- Gives a 152 g indoor robot car its grip on desks, vinyl floors and printed mats.
- Plastic rim: 18.2 mm radius and 8.6 mm wide, with a raised bead of 18.9 mm radius, 5 mm wide, round the middle.
- Rolling radius when fitted: 21.5 mm, because the axle height and speed depend on it.
- The nearest fixed edge of the body is 22.5 mm from the axle.
- Each wheel carries up to 0.75 N in use, 12.5 N when a card is pushed into the car, and drives both ways. The car also spins on the spot, so the tread scrubs sideways.
- Fitted by hand, without adhesive, and must not creep off the rim.
- Yearly need: 100,000.

So light a car has little force to grip with, so the tyre is soft natural rubber. The bore copies the rim but is 0.4 mm smaller in radius. That 2 % stretch holds it without glue, and the groove over the bead stops it moving sideways.

The model is the tyre as moulded, bore and tread alike. Rubber keeps its volume, so a tread moulded at 21.5 mm radius would grow to about 21.85 mm on the rim, 0.35 mm too much. The tread is therefore moulded 0.35 mm smaller, blocks and floor alike, at 21.15 mm radius. Over the bead it grows to √(21.15² + 18.9² − 18.5²) = 21.5 mm.

The groove is an undercut all round. The tyre is therefore compression moulded between two plates round a loose mandrel, which lifts out with it; the rubber is then stretched off.

The tread has two rows of 32 blocks, slanted at 37° and staggered by half a pitch, so that one row's gaps fall beside the other's blocks and the wheel rolls evenly. The two plates part between the rows. Blocks stand only 0.6 mm high, which keeps them stiff when the car scrubs round. The surface is crowned by about 0.4 mm towards the edges, so the middle touches first and turning drags less rubber.

The model, in CadQuery:

```python
"""Tyre. Two staggered rows of slanted blocks form the chevrons."""

from math import cos, radians, tan
import cadquery as cq

SIDES = (1, -1)
TYRE_R = 21.15  # as moulded; it grows to 21.5 on the rim
TYRE_W = 8.6
TYRE_CROWN = 0.4
TYRE_STRETCH = 0.4  # the bore as moulded, 2 % under the rim
TREAD_BLOCKS = 32
TREAD_DEPTH = 0.6
TREAD_GROOVE = 0.7
TREAD_SLANT = 33  # sets the sweep from the middle of the tread; the blocks' sides start 0.6 out, and so lie at 37
RIM_R = 18.2
BEAD_R, BEAD_W = 18.9, 5  # rib that keeps the tyre on


def rim_line(grow=0.0):
    """The rim's outside with its bead as (radius, z), from the inner edge outwards."""
    land, bead = RIM_R + grow, BEAD_R + grow
    lean = 0.04  # draft, from the parting in the middle
    half = [(bead - lean, BEAD_W / 2 - 0.5), (land + lean, BEAD_W / 2), (land, TYRE_W / 2)]
    return [*[(r, -z) for r, z in half[::-1]], (bead, 0), *half]


length = radians(360 / TREAD_BLOCKS) * TYRE_R - TREAD_GROOVE / cos(radians(TREAD_SLANT))
reach = TYRE_W / 2
sweep_back = reach * tan(radians(TREAD_SLANT))
crown = cq.Workplane("XY").sphere(TYRE_R).rotate((0, 0, 0), (0, 0, 1), 180)
blocks = []
for side in SIDES:
    corners = ((0, 0.6), (length * 0.6, 0), (length, 0.6), (length - sweep_back, reach), (-sweep_back, reach))
    block = (
        cq.Workplane("YZ")
        .workplane(offset=TYRE_R - 2)
        .polyline([(t, side * z) for t, z in corners])
        .close()
        .extrude(3)
        .intersect(crown)  # the crown
    )
    blocks.append(block.solids().val())

floor, shoulder = TYRE_R - TREAD_DEPTH, TYRE_R - TREAD_DEPTH - TYRE_CROWN
tyre = (
    cq.Workplane("XZ")
    .polyline(
        [
            (shoulder, -TYRE_W / 2),
            (floor, -TYRE_W / 5),
            (floor, TYRE_W / 5),
            (shoulder, TYRE_W / 2),
            *rim_line(-TYRE_STRETCH)[::-1],
        ]
    )
    .close()
    .revolve(360, (0, 0, 0), (0, 1, 0))
)
for stagger, block in zip((1, 1 + 180 / TREAD_BLOCKS), blocks):
    row = (
        cq.Workplane("XY")
        .polarArray(0, stagger, 360, TREAD_BLOCKS)
        .eachpoint(lambda loc: block.moved(loc))
    )
    tyre = tyre.union(row)

result = tyre
```
